The lead of a fibre plug leaves through a flexible boot that keeps it from kinking. The lead is 0.9 mm thick, should not bend tighter than 30 mm radius, and must stay free to slide up to 2 mm lengthwise when the plug is mated.

The boot goes on a metal tail. Behind the plug's front face, the tail has a 2.7 mm neck from 20.4 to 23.4 mm, then a 3.3 mm head to 26.5 mm, tapered over its last millimetre. The plug's frame ends at 22 mm, and the boot may start there.

The plug's sliding grip surrounds the boot's front. Its opening is at least 6.1 mm high, and its rear edge travels between 25 and 27 mm. It must not rub or catch.

We fit 20,000 a year, by hand, without tools.

It has to stretch over the tail and then bend with the lead, so it is moulded in TPE.

A bead in the mouth, 2.7 mm in bore, snaps behind the 3.3 mm head. The front is 5.6 mm across and stays inside the grip's opening with about 0.25 mm a side. This thick part runs to 29 mm, 2 mm past the grip's furthest position, so the step behind it never meets the grip.

Behind the step the boot drops to 3.6 mm and tapers to 2.4 mm at 37 mm, so it gets softer toward the tip and spreads the bend. The bore there ends at 1.1 mm, which leaves the lead 0.2 mm of play to slide. The bend radius under side pull is to be tested.

The model, in OpenSCAD:

```openscad
// SC boot.

$fn = 96;

PLAY = 0.2;
LEAD_D = 0.9;
FRAME_L = 22;
LEAD_SLIP = LEAD_D + PLAY;  // the lead slides in the boot when the plug is mated
PASSAGE_D = 1.5;
TAIL_NECK = 2.7;
TAIL_D = 3.3;
TAIL_Z = 23.4;
TAIL_END = 26.5;
BOOT_D = 5.6;
BOOT_SHOULDER = 29;
BOOT_WAIST = 3.6;
BOOT_TIP = 2.4;
BOOT_END = 37;

// A round piece from its [diameter, z] corners.
module turned(profile) {
    rotate_extrude()
        polygon([for (p = profile) [p[0] / 2, p[1]]]);
}

// The bead in its mouth snaps behind the head of the metal tail
waist_z = BOOT_SHOULDER + 1.5;

turned([
    [TAIL_D, FRAME_L],
    [BOOT_D, FRAME_L],
    [BOOT_D - 0.3, BOOT_SHOULDER],
    [BOOT_WAIST, waist_z],
    [BOOT_TIP, BOOT_END],
    [LEAD_SLIP, BOOT_END],
    [PASSAGE_D, waist_z],
    [TAIL_D - 0.1, TAIL_END + 1],
    [TAIL_D, TAIL_Z],
    [TAIL_NECK, TAIL_Z],
    [TAIL_NECK, FRAME_L + 0.5]
]);
```
